- One sheet of a servo motor's stator core, which is 49 mm long; about 420,000 sheets a year.
- Winding: 12 coils, one to a tooth, of 68 turns of 0.355 mm wire, laid by a needle from the bore. Each coil side lies beside its tooth from R15.5 to R20.9, inside a 0.25 mm slot liner, and widens outward from 1.6 to 2.9 mm.
- Rotor: 25.7 mm outside, eight poles, 10,000 rpm, so the field reaches 667 Hz. Air gap 0.3 mm.
- Housing: aluminium, bore 48.00 mm, fitted hot. It must still grip at 125 °C and hold 2.8 Nm.
- A 2 mm pin in the housing reaches in to R23.1 at 180°, behind a tooth.
- End insulators: 1.4 mm pegs at R21.7, at 0°, 150° and 210°, each behind a tooth.

At 667 Hz eddy losses rule, and they grow with the square of the sheet's thickness. M270-35A at 0.35 mm halves them against 0.5 mm sheet. The quantity pays for a progressive die.

The outside is 48.08 mm. The 0.08 mm of grip falls by 0.055 mm when housing and core warm by 105 K, so some is left. A notch 2.1 mm wide takes the pin, should the grip ever slip.

The bore is 26.3 mm for the 0.3 mm gap. The teeth are 3.4 mm wide with parallel flanks, which leaves each coil that room. Behind the slots at least 2.5 mm of yoke remains, more than half a tooth, since a tooth's flux splits two ways. The slot mouth is 1.8 mm wide for the wire.

Three 1.6 mm holes take the pegs. They pilot the strip in the die first, then line up the stack.

The model, in CadQuery:

```python
"""Stator lamination. The three small holes take the stacking pins, and then the insulators' pegs."""

import math
import cadquery as cq

BORE_D = 48
DOWEL_D, DOWEL_PLAY = 2, 0.1  # ISO 2338 m6
STATOR_DOWEL_TIP = 23.1
SHEET = 0.35
STATOR_D, STATOR_BORE = BORE_D + 0.08, 26.3  # a shrink fit in the housing
NOTCH_WIDTH, NOTCH_FLOOR, NOTCH_R = DOWEL_D + DOWEL_PLAY, STATOR_DOWEL_TIP - 0.2, 0.3
TEETH = 12
TOOTH_WIDTH = 3.4
TOOTH_ANGLE = 360 / TEETH
SLOT_OPENING, SLOT_NECK, SLOT_TOP, SLOT_FLOOR = 1.8, 13.9, 14.4, 21.2  # along the slot's middle
SLOT_FLOOR_R, SLOT_TIP_R = 0.5, 0.2
PEG_TEETH = (0, 5, 7)
PEG_R = 21.7
PEG_HOLE_D = 1.6


def tan(degrees):
    return math.tan(math.radians(degrees))


def polar(radius, degrees):
    return radius * math.cos(math.radians(degrees)), radius * math.sin(math.radians(degrees))


PEGS = [polar(PEG_R, tooth * TOOTH_ANGLE) for tooth in PEG_TEETH]


def prism(points, height):
    """A closed figure through (x, y) corners, extruded; a third number rounds that corner."""
    body = cq.Workplane("XY").polyline([point[:2] for point in points]).close().extrude(height)
    for x, y, radius in (point for point in points if len(point) == 3):
        body = body.edges(cq.selectors.NearestToPointSelector((x, y, height / 2))).fillet(radius)
    return body


def slot_half_width(along):
    """From the slot's middle to the tooth's flank."""
    return along * tan(TOOTH_ANGLE / 2) - TOOTH_WIDTH / 2 / math.cos(math.radians(TOOTH_ANGLE / 2))


def slot_corners():
    """One slot about the x axis, running out into the bore."""
    side = [(STATOR_BORE / 2 - 1, SLOT_OPENING / 2), (SLOT_NECK, SLOT_OPENING / 2, SLOT_TIP_R),
            (SLOT_TOP, slot_half_width(SLOT_TOP), SLOT_TIP_R), (SLOT_FLOOR, slot_half_width(SLOT_FLOOR), SLOT_FLOOR_R)]
    return [*((x, -y, *r) for x, y, *r in side), *side[::-1]]


def notch_corners():
    """The notch for the housing's dowel, behind the tooth at -x, running out of the rim."""
    half, out = NOTCH_WIDTH / 2, STATOR_D / 2 + 0.5
    return [(-out, -half), (-NOTCH_FLOOR, -half, NOTCH_R), (-NOTCH_FLOOR, half, NOTCH_R), (-out, half)]


sheet = (
    cq.Workplane("XY")
    .circle(STATOR_D / 2)
    .circle(STATOR_BORE / 2)
    .pushPoints(PEGS)
    .circle(PEG_HOLE_D / 2)
    .extrude(SHEET)
)

slot = prism(slot_corners(), SHEET)
for tooth in range(TEETH):
    sheet = sheet.cut(slot.rotate((0, 0, 0), (0, 0, 1), (tooth + 0.5) * TOOTH_ANGLE))

result = sheet.cut(prism(notch_corners(), SHEET))
```
